The fourth joint of our robot arm needs a carrier for its motor, which also closes the greased gear space. Use the joint axis as origin and the rear face of the gear housing as z = 0, with the motor on the negative side.

The housing has a 94 mm bore and four M4 threads on a 101 mm circle at 45°. The motor's flange face belongs at z = -8, its axis at x = -32. It has a 30 mm pilot 2.5 mm high, M4 screws at (-15.7, -16.3) and (-48.3, 16.3), and a pinion 25.6 mm across, already on its shaft. A fixed 19 mm cable tube passes along the joint axis. A post with an M5 stud, which holds the harness, stands at (25.4, -30.3).

The assembled drive slides through a 110 mm bore. The motor weighs 0.65 kg and gives about 1 N m at peak. 200 a year.

The gear mesh depends on where the motor sits, so one piece must locate on the housing and locate the motor. I turn a disc in 6061-T6, then bore and tap it.

It is 109 mm across to pass the 110 mm bore. The flange is 8 mm thick, which puts the motor's face at its distance, and a 2 mm pilot enters the housing's 94 mm bore with 0.02 mm of play on the radius.

The motor's seat is 30 mm wide and 3 mm deep, a little deeper than its pilot, so the flange seats flat. Inside it a 27 mm hole lets the pinion through, and the motor can come out without opening the gear space further.

The tube's 19 mm bore keeps 7.5 mm of metal to the motor's seat. Motor screws and post have threads right through the plate, so no nuts lie among the gears. Thread lock seals these threads, liquid sealant the faces toward housing and motor, and glue holds and seals the tube in its bore.

The model, in CadQuery:

```python
"""J4 motor plate. The gear housing, here called the nose, has its rear face at z = 18, which is the brief's z = 0."""

import math
import cadquery as cq


def polar(r, angle, about=(0, 0)):
    return about[0] + r * math.cos(math.radians(angle)), about[1] + r * math.sin(math.radians(angle))


def circle_of(r, count, first=0, about=(0, 0)):
    return [polar(r, first + 360 * k / count, about) for k in range(count)]


MIDDLE = [(0, 0)]
LEAD_IN = 0.5
PLAY = 0.02
CLAMPS = {12: 13.5, 8: 12.5, 7: 12}  # rubber-lined P-clips on both sides of J1 to J4: bore, and from its axis to the M5 screw
SERVO_100_PILOT, SERVO_100_THREAD = 30, 4  # the trade's 40 mm flange
SERVO_100_SCREWS = circle_of(23, 2, 45)
MOUTH_D = 110
NOSE_BACK = 18
NOSE_CHAMBER = 94
J4_MODULE, J4_GEAR_TEETH, J4_PINION_TEETH = 0.8, 50, 30
J4_MOTOR = (-J4_MODULE * (J4_GEAR_TEETH + J4_PINION_TEETH) / 2, 0)
J4_PLATE_BACK = 10
J4_TUBE_D = 19
NOSE_THREADS = circle_of(50.5, 4, 45)
ELBOW_LOOP, ELBOW_CLAMP = 52, -50  # the harness loops round the J4 axis behind the motor: radius, and the angle of its clamp
ELBOW_POST = polar(ELBOW_LOOP - CLAMPS[8], ELBOW_CLAMP)

r, pilot = MOUTH_D / 2 - 0.5, NOSE_CHAMBER / 2 - PLAY
thickness = NOSE_BACK - J4_PLATE_BACK

# The disc and the pilot that centres it in the nose
plate = (
    cq.Workplane("XY", origin=(0, 0, J4_PLATE_BACK))
    .circle(r).extrude(thickness)
    .edges("<Z").chamfer(0.5)
    .edges(">Z").chamfer(0.3)
    .pushPoints(MIDDLE).circle(pilot).extrude(thickness + 2)
    .edges(">Z").chamfer(LEAD_IN)
)

# Bores for the motor's pilot and the tube, with their lead-ins
plate = (
    plate
    .pushPoints([J4_MOTOR]).circle(SERVO_100_PILOT / 2).cutBlind(3)
    .pushPoints(MIDDLE).circle(J4_TUBE_D / 2).cutBlind(10.5)
    .faces("<Z").edges("%CIRCLE").filter(lambda e: e.radius() < pilot).chamfer(LEAD_IN)
)

# Motor opening, plate screws, motor screws and the harness post
plate = (
    plate
    .pushPoints([J4_MOTOR]).circle(27 / 2).cutBlind(10)
    .pushPoints(NOSE_THREADS).circle(4.5 / 2).cutBlind(8)
    .pushPoints([(J4_MOTOR[0] + v, -u) for u, v in SERVO_100_SCREWS]).circle(SERVO_100_THREAD / 2).cutBlind(10)
    .pushPoints([ELBOW_POST]).circle(5 / 2).cutBlind(10)
)

result = plate
```
